Each joint of a palletizing robot is zeroed by a probe that finds a small dimple in the next link. The probe's cartridge needs a holder on the casting.

- Seat: a flat face at least 26 mm across, with a reamed hole 10 mm wide and 18 mm deep. The hole's axis and the face are the datum.
- A 3 mm pin stands 5 mm out of the face, 9 mm from the hole's axis, on the side away from the joint.
- Cartridge: M10 thread, 58 mm long. Its axis lies 28 mm above the face and crosses the hole's axis in line with the pin. The tip reaches up to 48 mm out.
- The cartridge must point at the joint within ±0.5°, and stay there for the robot's life.
- Load: hand force when the cartridge is screwed in.
- Splash water, 0 to 55 °C, no paint on the thread.
- 7,500 a year.

The post must stay put and stay clean, so it is turned from stainless 303, which cuts freely and needs no coating.

- The stem is 15 mm long, which leaves 3 mm free at the bottom of the 10 mm hole. Its upper 4 mm are 10.04 mm across and are pressed in, led by a short taper. Its lower 11 mm are 9.9 mm across and turn freely.
- The press fit alone wouldn't set the direction. A 3.1 mm hole, 6 mm deep, drops over the pin: 0.05 mm of play each way at 9 mm is ±0.3°. The pin stands only 5 mm high, so a stem that gripped over its whole length would already be pressed in by 10 mm, and no longer turn, when the hole meets it. With the lower 11 mm free, the post turns by hand until the pin is 1 mm in its hole. Only then are the upper 4 mm pressed in, which is enough against hand force.
- The body is 25 mm across. That leaves 2 mm of wall outside the pin hole, fits the 26 mm face, and gives the cartridge 25 mm of M10 thread, tapped right through so that the cartridge can be set in or out.
- At 40 mm high, 7 mm of metal remains above the thread.
- The thread has play too. M10 in the usual 6H/6g fit has 0.03 to 0.34 mm, which over 25 mm would let the cartridge tilt by up to 0.8°, more than the ±0.5° allowed. So an M5 hole is tapped from the top into the M10 thread, for a brass-tipped set screw 6 mm long. That presses the cartridge against one side of its thread, and keeps it from turning. The pin's ±0.3° then leaves 0.2° for errors in the direction of the holes. The screw ends 1 mm below the top, clear of the next link, which is swung aside for the key.

CAD program (FreeCAD, mm):

```python
"""Gauge post."""

import math
import FreeCAD as App
import Part
from FreeCAD import Vector

DOWEL = 10
SLOT_PLAY = 0.1
POST = 25
POST_LENGTH = 40
PROBE_UP = 28
POST_PIN, POST_PIN_OUT = (3, 10), 9  # pressed into the casting and easy in the post, it turns each post toward its axis
PRESS = 0.04
POST_GRIP, POST_EASED = 4, 0.1  # only the upper end of the stem is pressed in; the rest is easy, so that the post still turns when its hole meets the pin
POST_SCREW = 5  # brass-tipped set screw, which takes up the play of the cartridge's thread
LEAD_IN = 0.8


def reamed(place, d, depth):
    """A drill's room, upward from 2 below place, with its pointed end beyond depth."""
    r = d / 2
    hole = Part.makeCylinder(r, depth + 2, place - Vector(0, 0, 2))
    tip = Part.makeCone(r, 0, r / math.tan(math.radians(59)), place + Vector(0, 0, depth))
    return hole.fuse(tip).removeSplitter()


POST_PROFILE = [((DOWEL - POST_EASED) / 2 - LEAD_IN, -15), ((DOWEL - POST_EASED) / 2, LEAD_IN - 15), ((DOWEL - POST_EASED) / 2, -POST_GRIP), ((DOWEL + PRESS) / 2, 0.3 - POST_GRIP),
                ((DOWEL + PRESS) / 2, 0), (POST / 2, 0), (POST / 2, POST_LENGTH - 1), (POST / 2 - 1, POST_LENGTH)]

corners = [(0, POST_PROFILE[0][1]), *POST_PROFILE, (0, POST_LENGTH)]
profile = Part.makePolygon([Vector(r, 0, z) for r, z in [*corners, corners[0]]])
post = Part.Face(profile).revolve(Vector(0, 0, 0), Vector(0, 0, 1), 360)

probe_hole = Part.makeCylinder(10 / 2, POST + 4, Vector(-POST / 2 - 2, 0, PROBE_UP), Vector(1, 0, 0))
pin_hole = reamed(Vector(POST_PIN_OUT, 0, 0), POST_PIN[0] + SLOT_PLAY, POST_PIN[1] / 2 + 1)
screw_hole = Part.makeCylinder(POST_SCREW / 2, POST_LENGTH - PROBE_UP + 2, Vector(0, 0, PROBE_UP))  # ends in the probe's hole

result = post.cut(probe_hole).cut(pin_hole).cut(screw_hole)
Part.show(result)
```
